- Input shaft of a robot wrist's tilt reducer, driven by a belt pulley at its far end.
- Datum: the reducer end (0), mm along the axis.
- 0 to 20: meshes with two module 1 wheels of 62 teeth, 40 mm from the axis on either side.
- 36 to 48 and 297 to 309: 6004 bearings, bore 20.
- 106 to 249: passes through a hollow shaft of 22 mm bore that turns separately.
- 253 to 260: a 22 x 32 x 7 lip seal, fitted from the pulley end once the shaft is in.
- 262 to 292: pulley, bore 20, with a 6 x 6 x 25 key. A spacer follows.
- It goes in gear end first, through the bearing at 36, which is already in place.
- Torque 23 N m continuous, 54 N m peak, at 1,900 rpm.
- 800 a year.

A centre distance of 40 mm with 62 teeth leaves 18 teeth here. Such a small pinion can't be a separate hub, so teeth and shaft are one piece, 309 mm long. At 54 N m each mesh carries 3 kN, about 490 MPa at the tooth root, which calls for case-hardened 16MnCr5.

The teeth would measure 20 mm over their tips. I top them to 19.5, so they pass the bearing's bore. Behind them a neck of 15 mm diameter, 14 mm long, lies below the tooth roots and lets the hob run out. It sees 16 x 54,000 / (π x 15³) = 81 MPa in shear.

The bearing and pulley seats are ground slightly over 20 mm for a press fit. Between them the shaft is relieved to 19.8, which spares grinding and clears the hollow shaft by 1.1 mm. The seal runs on a hard, ground collar of 22 mm with a cone at each end. Its lip thus slides clear over the keyway.

The part in CadQuery (millimetres):

```python
"""A5 pinion, along z: its reducer end, the brief's 0, lies at z = -82, and its pulley end at z = 227."""

import math
import cadquery as cq

LEAD = 0.5  # lead-in chamfer of shafts and seats
PRESS = 0.012  # interference of bearings: k5 on their shafts, N6 in their seats


def polar(radius, angle):
    return radius * math.cos(math.radians(angle)), radius * math.sin(math.radians(angle))


def gear(module, teeth, z, width, backlash=0.1):
    """Involute spur gear, 20 degrees, with a tooth on +x."""
    pitch = module * teeth / 2
    base, tip, root = pitch * math.cos(math.radians(20)), pitch + module, pitch - 1.25 * module
    middle = (base + tip) / 2

    def roll(r):
        angle = math.acos(min(base / r, 1))
        return math.degrees(math.tan(angle) - angle)

    def at(r, side, k):
        half = math.degrees((math.pi * module / 2 - backlash) / (2 * pitch)) + roll(pitch) - roll(r)
        return polar(r, 360 * k / teeth + side * half)

    profile = cq.Workplane("XY", origin=(0, 0, z)).moveTo(*at(root, -1, 0))
    for k in range(teeth):
        if k:
            profile = profile.lineTo(*at(root, -1, k))
        profile = (
            profile.lineTo(*at(base, -1, k))
            .threePointArc(at(middle, -1, k), at(tip, -1, k))
            .lineTo(*at(tip, 1, k))
            .threePointArc(at(middle, 1, k), at(base, 1, k))
            .lineTo(*at(root, 1, k))
        )
    return profile.close().extrude(width)


def turn(profile):
    """Revolves a profile of (radius, height) corners about z."""
    return cq.Workplane("XZ").polyline(profile).close().revolve(360, (0, 0, 0), (0, 1, 0))


KEY_WIDTH, KEY_LENGTH = 6, 25
KEY_DEPTH = 3.5  # DIN 6885, in the shaft
SHAFT_D = 20
BEARING_WIDTH = 12  # 6004
RELIEF = 0.2  # shafts are so much thinner between their seats


def tight(d):
    """A journal. Bearings are pressed onto it; hubs are shrunk onto it, over their keys, so that the drive has no play."""
    return d + PRESS


HOLLOW_SEAL = (22, 32, 7)
LAND_LEAD = 2.5  # length of the cone that leads a lip onto its land

MODULE, TEETH, GEAR_WIDTH = 1, 18, 20
BEVEL_BACK = 58
HUB_LENGTH = 30
CARTRIDGE_BODY = 78
CARTRIDGE_LIP = 12
APEX = CARTRIDGE_BODY + BEVEL_BACK  # from z = 0 to the face that the pulleys are counted from
SPACER_LENGTH = HUB_LENGTH + 2
SHORT_HUB, LONG_HUB = CARTRIDGE_LIP, CARTRIDGE_LIP + SPACER_LENGTH  # from that face to the hollow shaft's pulley, and to this shaft's


def seal_land(d, z0, z1, foot):
    """Profile of a collar that a lip runs on, with a cone at each end."""
    return [(0, z0), (foot / 2, z0), (d / 2, z0 + LAND_LEAD), (d / 2, z1 - LAND_LEAD), (foot / 2, z1), (0, z1)]


BELT_COVER_Y = 215
A5_Y = -60
WRIST_NECK, WRIST_TIPS = (15, 14), 19.5  # diameter and length, for the hob to run out; the teeth are topped, to pass through the bearings
TIP, END = A5_Y - 2 - GEAR_WIDTH, BELT_COVER_Y + BEARING_WIDTH
KEY_Z = APEX + LONG_HUB + HUB_LENGTH / 2
HEAD_BEARING_Y, HOLLOW_END = A5_Y + 14, APEX + SHORT_HUB + HUB_LENGTH
A5_PINION_LAND = HOLLOW_SEAL[0], HOLLOW_END - HOLLOW_SEAL[2] - 2, APEX + LONG_HUB, SHAFT_D - RELIEF  # its seal goes in after it, clear over the keyway
A5_PINION_RELIEF = HEAD_BEARING_Y + BEARING_WIDTH + 1, A5_PINION_LAND[1]

root = TIP + GEAR_WIDTH
shoulder = root + WRIST_NECK[1]
neck_r, journal_r, relief_r = WRIST_NECK[0] / 2, tight(SHAFT_D) / 2, (SHAFT_D - RELIEF) / 2

blank = (
    cq.Workplane("XY", origin=(0, 0, TIP))
    .circle(WRIST_TIPS / 2)
    .extrude(GEAR_WIDTH)
    .faces("<Z")
    .chamfer(LEAD)
)
teeth = gear(MODULE, TEETH, TIP, GEAR_WIDTH).intersect(blank)

shaft = turn([
    (0, root),
    (neck_r, root),
    (neck_r, shoulder),
    (journal_r - LEAD, shoulder),
    (journal_r, shoulder + LEAD),
    (journal_r, A5_PINION_RELIEF[0]),
    (relief_r, A5_PINION_RELIEF[0]),
    (relief_r, A5_PINION_RELIEF[1]),
    (journal_r, A5_PINION_RELIEF[1]),
    (journal_r, END - LEAD),
    (journal_r - LEAD, END),
    (0, END),
])

keyway = (
    cq.Workplane("YZ", origin=(SHAFT_D / 2 - KEY_DEPTH, 0, KEY_Z))
    .slot2D(KEY_LENGTH, KEY_WIDTH, 90)
    .extrude(SHAFT_D / 2)
)

result = shaft.union(turn(seal_land(*A5_PINION_LAND))).union(teeth).cut(keyway)
```
